- Carries the index finger's linkage and servo on a hand exoskeleton.
- Datum: knuckle centre; x toward the thumb, y to the wrist, z up (mm).
- Link pivots along x at (y, z) 24.4, 29.1 and 39.2, 46.7: 2 mm pins, each in two 2 x 5 x 2.3 ball bearings. Forks 14 wide with an 8.2 gap straddle them.
- The front fork leans from 10° back to 50° forward; stop it 3° beyond, against 0.3 N m.
- Servo 35 x 13 x 24: output axis at 57, 44, its top 6.5 above; face at x -2.8, case toward +x. M2 holes in the face, 3.5 to either side of the axis, 12.5 and 24 below it.
- A pushrod pulls and pushes with 22 N between servo and rear pivot.
- Base: arched plate, radius 70, axis at x -30.75, z -50. Slots for M2 screws at 25°, y 26 and 33°, y 57; guide slot 3.3 wide at 25°, y 41. Travel 8 along y: from these places 6 toward the fingers and 2 toward the wrist.
- Next module begins at y 68.
- 10 a year.

The 22 N between servo and rear pivot decides the layout. If pivots and servo sat on separate feet, that force would pass through two sets of clamped slots. One PA12 print closes it inside the piece, through a 4 mm web. Powder printing also makes the sleeve, the arched sole and the stop in one go, which suits ten a year.

The blade at the pivots is 7.5 mm wide, which leaves 0.35 mm to each fork cheek. Its bearing seats are reamed to 4.95 mm for a press fit.

Below the front pivot the body widens to 14 mm and forms a vee. The fork's flanks land on it at 13° back and 53° forward; 0.3 N m at 8.5 mm is 35 N.

A sleeve with 1.6 mm walls holds the first 13 mm of the servo with 0.2 mm of play, and is vented. Two screws on a diagonal pass through its 2.5 mm face. A 3 mm key runs in the guide slot, and two M2 inserts take the clamping screws.

CAD program (CadQuery, mm):

```python
"""Index bracket."""

from math import cos, radians, sin, sqrt
import cadquery as cq

PITCH = 20.5
EXTENSION, FLEXION, OVERTRAVEL = 10, 50, 3  # range at the knuckle
KNUCKLE = (3 * PITCH / 2, 2, 54)
SERVO_Z, PUSHROD, OFFSET = 98, 18, 2.7
SLEEVE, FOOT = 13, 16
BRACKET_ANGLE, CRADLE_ANGLE = 25, 33
BASE_ANGLE = 50
OA = 38
AB = 23
EYE_R, BAR_W, FORK_W, FORK_GAP = 3.5, 7.5, 14, 8.2
LEAD_IN = 0.3
STOP_LENGTH, BRACKET_SCREW, BRACKET_FOOT_W = 8.5, 26, 10
BRACKET_WINDOW = [(30, 20), (39, 20), (39, 41), (33, 33)]
WEB_T, WEB_TOP = 4, 39  # joins bracket and cradle, and takes the pushrod's reaction
KEY_Y = 41
KEY_SIZE = (3, 5, 1.6)
BEARING_D = 5
BEARING_W = 2.3
SHOULDER_D = 4.2
SEAT_D = BEARING_D - 0.05  # a press in nylon
SERVO_W = 13
SERVO_H = 35
SERVO_AXIS = 6.5
SERVO_HOLES = [(y, z) for z in (-12.5, -24) for y in (-3.5, 3.5)]  # tapped M2 in the case's face
SERVO_SCREWS = [SERVO_HOLES[0], SERVO_HOLES[-1]]  # a diagonal pair holds the case against the drive's reaction
HORN_D = 14
HORN_FACE = -4
POCKET_PLAY, CRADLE_WALL, CRADLE_FACE, CRADLE_TOE_W, CRADLE_VENT = 0.2, 1.6, 2.5, 9, (2.5, 20)
CRADLE_W = SERVO_W + 2 * (POCKET_PLAY + CRADLE_WALL)
ARCH_R = 70
CROWN = 74
PLATE_T = 2
PLATE_Y = (15, 98)
ARCH_Z = CROWN - ARCH_R
WRIST_AT, WRIST_EXTENSION = (75, 49), 20  # (y, z) of the axis of a short hand's wrist, and how far the forearm rises about it
PAD_T = 3
ARCH_ORIGIN = (-KNUCKLE[0], -KNUCKLE[1], ARCH_Z - KNUCKLE[2])  # seen from the knuckle


def polar(length, lean):
    """(y, z) of a link of that length that leans forward from upright."""
    return (-length * sin(radians(lean)), length * cos(radians(lean)))


def on_base_line(length):
    return polar(length, BASE_ANGLE - 90)


def insert_hole(thread, length):
    """A hole up from z = 0, with a lead-in."""
    r, lead = (thread + 1) / 2, 0.2
    profile = [(0, length + 1), (r, length + 1), (r, lead), (r + lead + 0.2, -0.2), (0, -0.2)]
    return cq.Workplane("XZ").polyline(profile).close().revolve(360, (0, 0), (0, 1))


def bearing_seats():
    """Two seats along x through a bar, with a shoulder between them."""
    half, r = BAR_W / 2, SEAT_D / 2
    side = [(half - BEARING_W, SHOULDER_D / 2), (half - BEARING_W, r), (half - LEAD_IN, r), (half, r + LEAD_IN), (half, 0)]
    profile = side + [(-x, u) for x, u in reversed(side)]
    return cq.Workplane("XY").polyline(profile).close().revolve(360, (0, 0), (1, 0))


def slot_key(width, length, height):
    """A round-ended key along y that stands so high on either side of z = 0, with lead-ins."""
    return (
        cq.Workplane("XY")
        .slot2D(length, width, 90)
        .extrude(height, both=True)
        .faces("|Z")
        .edges()
        .chamfer(LEAD_IN)
    )


def on_arch(angle, y):
    """A place on the base plate, so far behind the knuckle, z outward."""
    x0, _, z0 = ARCH_ORIGIN
    return cq.Location((x0, y, z0), (0, angle, 0)) * cq.Location((0, 0, ARCH_R))


def arch(radius=ARCH_R):
    """All that lies under the base plate's upper face."""
    return cq.Workplane("XZ", origin=ARCH_ORIGIN).circle(radius).extrude(-2 * PLATE_Y[1])


def forearm():
    """The room of the wearer's forearm, with the wrist bent up."""
    y, z = WRIST_AT[0] - KNUCKLE[1], WRIST_AT[1] - KNUCKLE[2]
    return arch(ARCH_R - PLATE_T - PAD_T).rotate((0, y, z), (1, y, z), WRIST_EXTENSION)


def servo_place():
    """The servo's axis: one pushrod behind pivot B, so that crank and rear rocker stay parallel."""
    y, z = on_base_line(OA + AB)
    servo_z = SERVO_Z - KNUCKLE[2]
    return -FORK_GAP / 2 - OFFSET - HORN_FACE, y + sqrt(PUSHROD**2 - (z - servo_z) ** 2), servo_z


def servo_pocket(length):
    """The servo's room along +x, with a lead-in at its mouth."""

    def section(x, extra):
        play = 2 * (POCKET_PLAY + extra)
        outline = cq.Sketch().rect(SERVO_W + play, SERVO_H + play).vertices().fillet(1 + extra)
        return outline.moved(cq.Location((0, 0, x)))

    return (
        cq.Workplane("YZ", origin=(0, 0, SERVO_AXIS - SERVO_H / 2))
        .placeSketch(section(0, 0), section(length - 0.5, 0), section(length, 0.5))
        .loft(ruled=True)
    )


def cradle():
    """A vented sleeve round the servo, on a foot that is yet to be cut to the arch."""
    top, floor = SERVO_AXIS + POCKET_PLAY + CRADLE_WALL, SERVO_AXIS - SERVO_H - POCKET_PLAY
    bottom = top - 2 * SERVO_H
    standing = (False, True, False)
    seat = (
        cq.Workplane("XY", origin=(0, 0, bottom))
        .box(SLEEVE, CRADLE_W, top - bottom, centered=standing)
        .edges("|X and >Z")
        .fillet(2.5)
    )
    face = cq.Workplane("XY", origin=(-CRADLE_FACE, 0, bottom)).box(
        CRADLE_FACE, CRADLE_W, -HORN_D / 2 - 1 - bottom, centered=standing
    )
    foot = cq.Workplane("XY", origin=(0, 0, bottom)).box(
        FOOT, CRADLE_TOE_W, floor - 0.7 - bottom, centered=standing
    )
    vent = (
        cq.Workplane("XY", origin=(SLEEVE / 2 + 0.5, 0, SERVO_AXIS - SERVO_H / 2))
        .box(SLEEVE - 2 * CRADLE_VENT[0] - 1, 2 * CRADLE_W, CRADLE_VENT[1])
        .edges("|Y")
        .fillet(1.2)
    )
    screws = (
        cq.Workplane("YZ", origin=(-CRADLE_FACE, 0, 0))
        .pushPoints(SERVO_SCREWS)
        .circle(2.3 / 2)
        .extrude(CRADLE_FACE)
    )
    return seat.union(face).union(foot).cut(servo_pocket(SLEEVE)).cut(vent).cut(screws)


def make_bracket():
    """Carries pivots A and B and, in the same print, the servo; the vee at pivot A stops the front rocker just past the range. Origin at the knuckle centre."""
    a, b = cq.Vector(*on_base_line(OA)), cq.Vector(*on_base_line(OA + AB))
    bent, stretched = FLEXION + OVERTRAVEL, -EXTENSION - OVERTRAVEL
    front = a + cq.Vector(*polar(STOP_LENGTH, bent)) + cq.Vector(*polar(EYE_R, bent + 90))
    rear = a + cq.Vector(*polar(STOP_LENGTH, stretched)) + cq.Vector(*polar(EYE_R, stretched - 90))
    apex = a - cq.Vector(*polar(EYE_R / sin(radians(bent - stretched) / 2), (bent + stretched) / 2))
    seat = servo_place()
    web_ends = (b.x + EYE_R - 0.5, seat[1] - CRADLE_W / 2 + 1)

    stop = [
        (front.x, front.y - 3),
        (a.x - 3, a.y - 7.5),
        (a.x + 4, a.y - 7.5),
        (rear.x + 2.5, rear.y - 0.5),
        (rear.x, rear.y),
        (apex.x, apex.y),
        (front.x, front.y),
    ]
    bracket = cq.Workplane("YZ").polyline(stop).close().extrude(FORK_W / 2, both=True)
    for x in (BAR_W / 2, -BAR_W / 2 - FORK_W):
        bracket = bracket.cut(
            cq.Workplane("YZ", origin=(x, a.x, a.y)).circle(EYE_R + 0.6).extrude(FORK_W)
        )

    blade = (
        cq.Workplane("YZ")
        .polyline([(a.x, a.y), (a.x, EYE_R), (b.x, EYE_R), (b.x, b.y)])
        .close()
        .offset2D(EYE_R)
        .extrude(BAR_W / 2, both=True)
    )
    heel = b.x + EYE_R + 0.5
    foot = (
        cq.Workplane("YZ")
        .polyline([(a.x - 4.5, 0), (heel, 0), (heel, 16), (a.x + 7, 16), (a.x + 5, 19), (a.x - 4.5, 19)])
        .close()
        .extrude(BRACKET_FOOT_W / 2, both=True)
        .edges("|X and >Z")
        .fillet(1)
        .faces(">Y")
        .edges(">Z")
        .fillet(1)
    )
    window = (
        cq.Workplane("YZ")
        .polyline(BRACKET_WINDOW)
        .close()
        .extrude(FORK_W, both=True)
        .edges("|X")
        .edges("not >Z")
        .fillet(1.5)
        .edges("|X")
        .edges(">Z")
        .fillet(1)
    )
    web = cq.Workplane("XY", origin=(0, web_ends[0], 0)).box(
        WEB_T, web_ends[1] - web_ends[0], WEB_TOP, centered=(True, False, False)
    )
    bracket = bracket.union(blade).union(foot).cut(window).union(web)
    bracket = bracket.union(cradle().translate(seat))
    bracket = bracket.cut(arch()).cut(forearm())

    bracket = bracket.union(slot_key(*KEY_SIZE).val().moved(on_arch(BRACKET_ANGLE, KEY_Y)))
    for pivot in (a, b):
        bracket = bracket.cut(bearing_seats().translate((0, pivot.x, pivot.y)))
    # the screws under the bracket and under the cradle
    for angle, y in ((BRACKET_ANGLE, BRACKET_SCREW), (CRADLE_ANGLE, seat[1])):
        bracket = bracket.cut(insert_hole(2, 4).val().moved(on_arch(angle, y)))
    return bracket


result = make_bracket()
```
